- Holds a depth camera under the sensor plate of a driverless truck, looking ahead and down at the floor.
- Camera: 160 mm wide, 40 mm deep, 32 mm high, 310 g, with an M5 thread in each end. It is tilted to about 35° at installation, then clamped.
- Datum: a line between two M5 threads in the plate's underside, 80 mm apart.
- The camera's tilt axis lies 42 mm ahead of that line and 58 mm below the plate, so that the plate's front edge stays out of the picture.
- The screws are driven from below before the camera goes in.
- The truck brakes at up to 3.3 m/s² when empty, and crosses 10 mm steps.
- One per truck, 300 a year.

Two threads above and one at each end of the camera call for a U: a web under the plate and a leg down each side. One blank of 2 mm DC01 with two bends does it, and the camera ties the legs together once it is in.

The web is 26 mm wide with two 5.5 mm holes, 80 mm apart. The legs stand 160 mm apart inside, the camera's own width, so its end screws pull them tight and friction holds the tilt. A single 5.5 mm hole in each leg lets it turn to any angle.

To bring the axis 42 mm forward, the legs slant ahead from the web instead of the whole web growing wider. Each ends in a 22 mm wide pad round the pivot, with its lower corners rounded. The camera weighs 3 N, so strength doesn't set the thickness; 2 mm is there for stiffness against shaking.

The part in CadQuery (millimetres):

```python
"""Camera bracket, drawn upside down: the origin lies midway between the two plate screws, on the face that meets the plate; z runs down from there, and -y is ahead."""

import cadquery as cq

CLEAR = {3: 3.4, 4: 4.5, 5: 5.5, 6: 6.6, 8: 9, 10: 11, 12: 13.5}
SKIN = 2
DEPTH_W = 160
DEPTH_REACH = 42
DEPTH_DROP = 58
DEPTH_SCREWS = (-40, 40)

inside = DEPTH_W
reach = DEPTH_REACH
drop = DEPTH_DROP
screws = DEPTH_SCREWS

rim = 10 + 2 * SKIN
pivot = (-reach, drop)

# The plate, bent up at both ends
hollow = (
    cq.Workplane("XY", origin=(0, 0, SKIN))
    .box(inside, 26, rim - SKIN, centered=(True, True, False))
    .edges("|Y and <Z")
    .fillet(SKIN)
)
channel = (
    cq.Workplane("XY")
    .box(inside + 2 * SKIN, 26, rim, centered=(True, True, False))
    .edges("|Y and <Z")
    .fillet(2 * SKIN)
    .cut(hollow)
)

# The arm that carries the pivot, one at each end
arm = (
    cq.Workplane("YZ", origin=(-inside / 2 - SKIN, 0, 0))
    .polyline([
        (-13, rim),
        (13, rim),
        (pivot[0] + 11, pivot[1] - 6),
        (pivot[0] + 11, pivot[1] + 11),
        (pivot[0] - 11, pivot[1] + 11),
        (pivot[0] - 11, pivot[1] - 8),
    ])
    .close()
    .moveTo(*pivot)
    .circle(CLEAR[5] / 2)
    .extrude(SKIN)
    .edges("|X and >Z")
    .fillet(8)
)

bracket = (
    channel.union(arm)
    .union(arm.mirror("YZ"))
    .cut(
        cq.Workplane("XY")
        .pushPoints([(x, 0) for x in screws])
        .circle(CLEAR[5] / 2)
        .extrude(SKIN)
    )
)

result = bracket
```
